Design the sheet for a brushless motor's stator: 120 sheets make a stack 60 mm long, so we need 600,000 a year. All positions are from the shaft axis.

The stack is shrunk into a tube with a 54.9 bore and needs 0.1 of interference. Inside it turns a ten-pole rotor, 29 across, with a 0.5 air gap, at 3000 rpm. There are twelve coils, each on its own tooth, the first tooth at 15°. Each tooth carries 0.2 mWb. The coils have nine turns of 1.0 wire, laid by a needle 1.8 thick that goes in from the bore, over a 0.2 liner. Four M3 screws pass through on a 49 circle at 45°, 135°, 225° and 315°. A 3 mm dowel at radius 24.5 and 285° sets the stack's angle. Two 1.9 pegs of the end insulators enter at radius 25.2, at 0° and 180°.

At 600,000 a year only a progressive die makes sense. It punches holes, slots and bore, then blanks the ring from 0.5 mm M400-50A; the field changes at 250 Hz, and thin sheet keeps eddy losses down.

The outside is 55 and the bore 30. A tooth 2.8 wide carries 0.2 mWb / (2.8 x 60 mm²) = 1.2 T, well short of saturation, and leaves the rest of the pitch to copper. The slot mouth is 2.6, which passes the 1.8 needle with 0.4 on each side. Tooth tips are 1 mm deep. The slot's floor is flat across each tooth, at 22.2 from the axis, and its corners are rounded 0.8 so that the liner can follow them.

The screw holes, 3.4, and the dowel hole, 3.1, all lie behind teeth, where the tooth's root adds iron inside them. The dowel's hole is off the screws' pattern, so the stack goes in one way only. The peg holes are 2.0.

CAD program (CadQuery, mm):

```python
"""Stator lamination."""

from math import cos, radians, sin
import cadquery as cq

TIE_PCD = 49
DIAGONALS = (45, 135, 225, 315)
M3_CLEAR = 3.4
DOWEL_HOLE = 3.1
DOWEL_ANGLE = 285
SLOTS = 12
STATOR_D = 55
STATOR_BORE = 30
LAMINATION_T = 0.5
TOOTH_W, TOOTH_TIP, SLOT_FLOOR, SLOT_MOUTH, SLOT_FILLET = 2.8, 16, 22.2, 2.6, 0.8
PEG_PCD = 50.4
PEG_HOLE = 2
HALF_SLOT = 180 / SLOTS


def polar(radius, angle):
    return radius * cos(radians(angle)), radius * sin(radians(angle))


def turned(point, angle):
    x, y = point
    c, s = polar(1, angle)
    return x * c - y * s, x * s + y * c


TIES = [polar(TIE_PCD / 2, a) for a in DIAGONALS]
DOWEL = polar(TIE_PCD / 2, DOWEL_ANGLE)
PEGS = [polar(PEG_PCD / 2, a) for a in (0, 180)]


def slot_wall(lip):
    """A slot that lies along +x, from under one tooth's tip round to the other's; lip is the reach along the tips."""
    side = [turned(p, -HALF_SLOT) for p in ((TOOTH_TIP, TOOTH_W / 2 + lip), (TOOTH_TIP, TOOTH_W / 2), (SLOT_FLOOR, TOOTH_W / 2))]
    return [*side, (SLOT_FLOOR / cos(radians(HALF_SLOT)), 0), *[(x, -y) for x, y in reversed(side)]]


def slot_outline():
    lip = (TOOTH_TIP * sin(radians(HALF_SLOT)) - SLOT_MOUTH / 2) / cos(radians(HALF_SLOT)) - TOOTH_W / 2
    return [(STATOR_BORE / 2 - 1, -SLOT_MOUTH / 2), *slot_wall(lip), (STATOR_BORE / 2 - 1, SLOT_MOUTH / 2)]


# every corner is rounded except those on the sides of the mouth
slot = (
    cq.Workplane("XY")
    .polyline(slot_outline())
    .close()
    .extrude(LAMINATION_T)
    .edges("|Z")
    .filter(lambda e: abs(abs(e.Center().y) - SLOT_MOUTH / 2) > 1e-4)
    .fillet(SLOT_FILLET)
)

lamination = (
    cq.Workplane("XY")
    .circle(STATOR_D / 2)
    .circle(STATOR_BORE / 2)
    .extrude(LAMINATION_T)
    .faces(">Z")
    .workplane(origin=(0, 0, 0))
    .pushPoints(TIES)
    .hole(M3_CLEAR)
    .pushPoints(PEGS)
    .hole(PEG_HOLE)
    .pushPoints([DOWEL])
    .hole(DOWEL_HOLE)
)
for i in range(SLOTS):
    lamination = lamination.cut(slot.rotate((0, 0, 0), (0, 0, 1), i * 360 / SLOTS))

result = lamination
```
